On a rope clamp's cam, this lever must stop the cam about 41° open when it is knocked, let it pass when a thumb pulls, and hold it parked at about 80°. From its 4.3 mm axle, with the cam shut (x to the toe, y up, mm), the cam's pivot is at (21.5, 24.8) and the cam's lower edge runs from (14.2, 12.5) to (22.4, 17.2), and a wall on the cam faces the heel from (5.8, 12.6) to (5.1, 15.6); a thumb piece with a 3.9 mm spigot sits at (13.8, 0), and a return spring of 1.1 mm wire hooks in 9 mm from the axle at 150°. The frame offers a half-round bend, 7.5 mm radius inside and 12.5 outside, its axis 4 mm beyond the cam's pivot and leaning 27.5° to the heel; the bend ends about 23 mm down that axis from beside the pivot. There is 5.5 mm between cam and frame for lever and axle head, the thumb gives up to 20 N, and 8,000 a year go out into mud and ice.

All the lever's work is done by its outline, so it is a flat blank: 3 mm 7075-T6, pierced, tumbled and anodised. Only the spring's 2.5 mm hole is drilled, since a punch thinner than this hard sheet would soon break. It is never bent, so the hard temper suits it, and 3 mm leaves room for the axle's head.

A pad lies along the cam's lower edge and sets the rest position. Beyond it a nose reaches about 30 mm from the axle and runs into the inside of the bend when the cam is knocked. Below the pad the edge is hollowed, so that the pad's tip can hook on the outside of the bend and park the cam. A spur on the heel side meets the cam and ends the pull at 53°.

The three holes are 4.5 mm for the axle, 4 mm for the thumb piece and 2.5 mm for the spring's hook. Both faces have 0.4 mm rounded edges.

CAD program (CadQuery, mm):

```python
"""Safety lever."""

import math

import cadquery as cq

EDGE_R = 0.4
AXLE_D = 4.5
KNOB_TAIL = 4
HUB_R = 7
BELLY_SLOPE = 30
AXLE = cq.Vector(-21.5, -24.8)
LEVER_T = 3
PAD = (12.5, 3)
NOSE = [(29.6, 8.8, 1.5), (25, 8.8, 1)]  # meets the inside of the fold and keeps the rope in; swings clear with rope swollen to 14 mm
BOW = [(21.5, -4.5, 9), (6, -6, 40), (-5, -4.5, 6)]
SPUR = [(-14.5, 5.5, 3), (-8.8, 13.6, 2)]  # meets the cam when the lever is pulled
THROAT = [(6.8, 2.8, 5), (12, 3.2, 5), (15.2, 8.6, 6)]  # hollow up to the pad, whose tip hooks on the outside of the fold and parks the cam
KNOB = cq.Vector(13.8, 0)
EYE_D, EYE_AT, EYE_WAY = 2.5, 9, 150  # takes the spring's hook


def polar(r, angle):
    return cq.Vector(r * math.cos(math.radians(angle)), r * math.sin(math.radians(angle)))


def outline(corners):
    points = [(x, y) for x, y, _ in corners]
    sketch = cq.Sketch().polygon([*points, points[0]])
    for x, y, r in corners:
        sketch = sketch.reset().vertices(cq.selectors.NearestToPointSelector((x, y, 0))).fillet(r)
    return sketch.reset()


def belly(along):
    """A point of the cam's lower edge, so far from the hub."""
    return polar(HUB_R, BELLY_SLOPE - 90) - polar(along, BELLY_SLOPE)


def lever_corners():
    pad = [belly(along) - AXLE for along in PAD]
    return [*[(p.x, p.y, 1.5) for p in pad], *NOSE, *BOW, *SPUR, *THROAT]


def lever_holes():
    return [(cq.Vector(), AXLE_D), (KNOB, KNOB_TAIL), (polar(EYE_AT, EYE_WAY), EYE_D)]


lever = (
    cq.Workplane("XY")
    .placeSketch(outline(lever_corners()))
    .extrude(LEVER_T)
    .faces("|Z")
    .edges()
    .fillet(EDGE_R)
)
for centre, d in lever_holes():
    lever = lever.cut(cq.Workplane("XY").moveTo(centre.x, centre.y).circle(d / 2).extrude(LEVER_T))

result = lever
```
